This frame wall, 2,000 a year, carries a bench laminator's right end indoors; places are y/z from 10 ahead of the cover's front and from the bench, x outward from its inner face (mm). It holds Ø22 bushes at 162/154.5, 315/158, Ø25 slide rings rising 9 from 162/203.5, 315/200, Ø24 brake hubs with Ø50 discs at 52/78, 248/294, a motor at 258/79.8 (Ø25 spigot, M5 on a 66 square, ±3 upright), M5 feet under 63/20, 339/20 at x 20, and an M6 spring screw at x 18, 247/241, pushing up with 252 N. It takes a tie rod M6 at 110/134; studs M5 at 48/147, 112/162, 315/179; idlers M5 at 173/86, 187/86, 194/236.7, 186.6/248.6; channels M4 at 135/41, 161/41, 316/41, 342/41; heater M3 at 130/154.5, 194/154.5; guard pins Ø5 at 114.3/210, 122.7/196, 131.1/247.7, 154.1/254.7; and a cover, M5 at 100/31, 369/64, 375/150, 278/250, 215/250, 26/136, inside corners (y/z/radius) 43.7/18.5/3, 358.3/18.5/3, 387/68.8/17, 387/262/52, 129.2/262/32, 13/145.8/42, 13/70.8/17, open above.

Many holes in one plane, with a few seats standing out from it, suit a single sheet: 3 mm S235, laser cut, folded and powder coated, with bush seats and threads masked. Laser cutting does not hold a press fit, so the bush seats are cut small and reamed to 22 H7. Nothing needs a die of its own.

The edge follows the cover with 0.5 mm of play. Above the cover an ear rises to about z 323, rounded at 26 mm, and backs the whole upper brake disc.

Two 30 mm wide tabs fold outward for the feet. A 20 mm tab folds out of a window for the spring screw. Its weakest place is the upright strip above the bend: 252 N × 16.5 mm / 30 mm³ = 139 MPa, under the 235 MPa yield.

The slide rings run in upright slots, 25.5 and 25.9 mm wide. Each slot leaves 1.2 mm below the ring at rest, so the rollers close on each other and not on the plate. The motor's holes are slotted 6 mm upright to tension the chain.

The model, in CadQuery:

```python
"""Right plate."""

import math
import cadquery as cq

INNER, PLATE = 364, 3  # half the room between the plates; their gauge
FOOT_H = 20
FOOT_X = 384
FOOT_YS = (63, 339)
SOLE_L, SOLE_W = 30, 30  # the plates' foot tabs
EAR_BASE, EAR_APEX, EAR_R = 104, 348, 26
CHANNEL_YS = (148, 329)
CHANNEL_Z = 27
RIVET_PITCH = 26
RIVETS, RIVET_HOLE = [(y + s * RIVET_PITCH / 2, CHANNEL_Z + 14) for y in CHANNEL_YS for s in (-1, 1)], 5.1  # screws on the right, where the plate comes off to change a roller
TIE = (110, 134)
POST_STUD = 5
TOP = 265
FRONT = 10
WALL = 3
CORNERS = [(42, 15.5, 6), (360, 15.5, 6), (390, 68, 20), (390, TOP, 55), (128, TOP, 35), (FRONT, 147, 45), (FRONT, 70, 20)]
BOSSES = [(100, 31), (369, 64), (375, 150), (278, 250), (215, 250), (26, 136)]
NIP_Z, NIP_Y, PULL_Y, NIP_D, PULL_D = 179, 162, 315, 49, 42  # where the rollers of each pair meet, and their diameters
LIFT = 9
NIPS = [(NIP_Y, NIP_Z + s * NIP_D / 2) for s in (-1, 1)]  # lower, upper
PULLS = [(PULL_Y, NIP_Z + s * PULL_D / 2) for s in (-1, 1)]
BUSH_D = 22
SLIDER_D = 25
IDLERS = [(180, 102), (202, 224)]
STRAP_ANGLE = math.radians(122)
STRAP_SCREWS = [(r * math.cos(STRAP_ANGLE), r * math.sin(STRAP_ANGLE)) for r in (15, 29)]
HOOK_SCREWS = [(-7, -16), (7, -16)]
CARRIER_SCREWS = [(y + u, z + v) for (y, z), holes in zip(IDLERS, (HOOK_SCREWS, STRAP_SCREWS)) for u, v in holes]
HEATER_EARS = 32  # the holder bridges the sprocket
HEATER_SCREWS = [(NIPS[0][0] + s * HEATER_EARS, NIPS[0][1]) for s in (-1, 1)]
SPRING_X, SPRING_Y, TAB_Z, TAB_END = 382, 247, 241, 392
SHIELD_HOLES = [(SPRING_Y + s * 25, 233.5) for s in (-1, 1)]  # spare here; only the left plate has a shield over its window
TAB_WINDOW = [(-19, 8), (-19, -6), (-12.5, -25), (12.5, -25), (19, -6), (19, 8)]  # the spring tab is bent out of it
MOTOR = (258, 79.8)
MOTOR_HOLES = 66
MOTOR_SCREWS = [(MOTOR[0] + a * MOTOR_HOLES / 2, MOTOR[1] + b * MOTOR_HOLES / 2) for a in (-1, 1) for b in (-1, 1)]
MANDRELS = [(52, 78), (248, 294)]  # lower, upper
STUD_HUB = 24
TABLE_POSTS = [(48, 147), (112, 162)]
FRAME_POSTS = TABLE_POSTS + [(PULL_Y, NIP_Z)]  # the last carries the lifter
GUARD_T = 3
GUARD_KNEE = (118.5, 248)
GUARD_RISE = 17
PIN_D = 5
ROOF = (math.cos(math.radians(GUARD_RISE)), math.sin(math.radians(GUARD_RISE)))
PIN_DROP = (GUARD_T + PIN_D) / 2
GUARD_PINS = [(GUARD_KNEE[0] - 4.2, 210), (GUARD_KNEE[0] + 4.2, 196)] + [
    (GUARD_KNEE[0] + ROOF[0] * s + ROOF[1] * PIN_DROP, GUARD_KNEE[1] + ROOF[1] * s - ROOF[0] * PIN_DROP) for s in (12, 36)
]


def outline(inset):
    """The plate's blank, inset from the corners of the housing."""
    blank = (
        cq.Workplane("YZ")
        .polyline([c[:2] for c in CORNERS])
        .close()
        .offset2D(-inset, "intersection")
        .extrude(PLATE)
    )
    for y, z, r in CORNERS:
        corner = cq.selectors.NearestToPointSelector((PLATE / 2, y, z))
        blank = blank.edges("|X").edges(corner).fillet(max(r - inset, 3))
    return blank


def bent_tab(y, top, bottom, end, width):
    """A tab bent out of the plate to an inner radius of its gauge."""
    return (
        cq.Workplane("XZ", origin=(0, y, 0))
        .moveTo(0, top)
        .lineTo(0, bottom + 2 * PLATE)
        .tangentArcPoint((2 * PLATE, bottom), relative=False)
        .lineTo(end, bottom)
        .lineTo(end, bottom + PLATE)
        .lineTo(2 * PLATE, bottom + PLATE)
        .tangentArcPoint((PLATE, bottom + 2 * PLATE), relative=False)
        .lineTo(PLATE, top)
        .close()
        .extrude(width / 2, both=True)
    )


sole, ear_y = FOOT_H + 2 * PLATE, MANDRELS[1][0]

# relief of the foot tabs
relief = (
    cq.Workplane("YZ")
    .pushPoints([(y + s * 25, 0) for y, s in zip(FOOT_YS, (-1, 1))])
    .rect(SOLE_L + 56, 2 * sole)
    .extrude(PLATE)
)
ear = (
    cq.Workplane("YZ")
    .polyline([(ear_y - EAR_BASE / 2, TOP - 4), (ear_y + EAR_BASE / 2, TOP - 4), (ear_y, EAR_APEX)])
    .close()
    .extrude(PLATE)
    .edges("|X and >Z")
    .fillet(EAR_R)
)
plate = outline(WALL + 0.5).cut(relief).union(ear)

for places, d in (
    (GUARD_PINS, PIN_D),
    (FRAME_POSTS, POST_STUD),
    (CARRIER_SCREWS, 5),
    (HEATER_SCREWS, 3),
    ([NIPS[0], PULLS[0]], BUSH_D),
    (RIVETS, RIVET_HOLE),
    (BOSSES, 5.5),
    ([TIE], 6.6),
    (SHIELD_HOLES, 3.5),
    (MANDRELS, STUD_HUB + 0.7),
):
    plate = plate.cut(cq.Workplane("YZ").pushPoints(places).circle(d / 2).extrude(PLATE))

for places, length, d in (
    ([(NIPS[1][0], NIPS[1][1] + LIFT / 2 - 0.6)], SLIDER_D + LIFT + 1.2, SLIDER_D + 0.5),  # guides of the upper bushes
    ([(PULLS[1][0], PULLS[1][1] + LIFT / 2 - 0.6)], SLIDER_D + LIFT + 1.2, SLIDER_D + 0.9),
    (MOTOR_SCREWS, 6 + 5.5, 5.5),  # slots to take up the chain
    ([MOTOR], 6 + 26, 26),
):
    plate = plate.cut(cq.Workplane("YZ").pushPoints(places).slot2D(length, d, 90).extrude(PLATE))

window = cq.Workplane("YZ", origin=(0, SPRING_Y, TAB_Z)).polyline(TAB_WINDOW).close().extrude(PLATE)
plate = plate.cut(window)

for y in FOOT_YS:
    plate = plate.union(bent_tab(y, sole + 1, FOOT_H, SOLE_W, SOLE_L))
plate = plate.union(bent_tab(SPRING_Y, TAB_Z + 9, TAB_Z, TAB_END - INNER, 20))

for at, d in (((SPRING_X - INNER, SPRING_Y, TAB_Z), 6.6), *[((FOOT_X - INNER, y, FOOT_H), 5.5) for y in FOOT_YS]):
    plate = plate.cut(cq.Workplane("XY", origin=at).circle(d / 2).extrude(PLATE))

result = plate
```
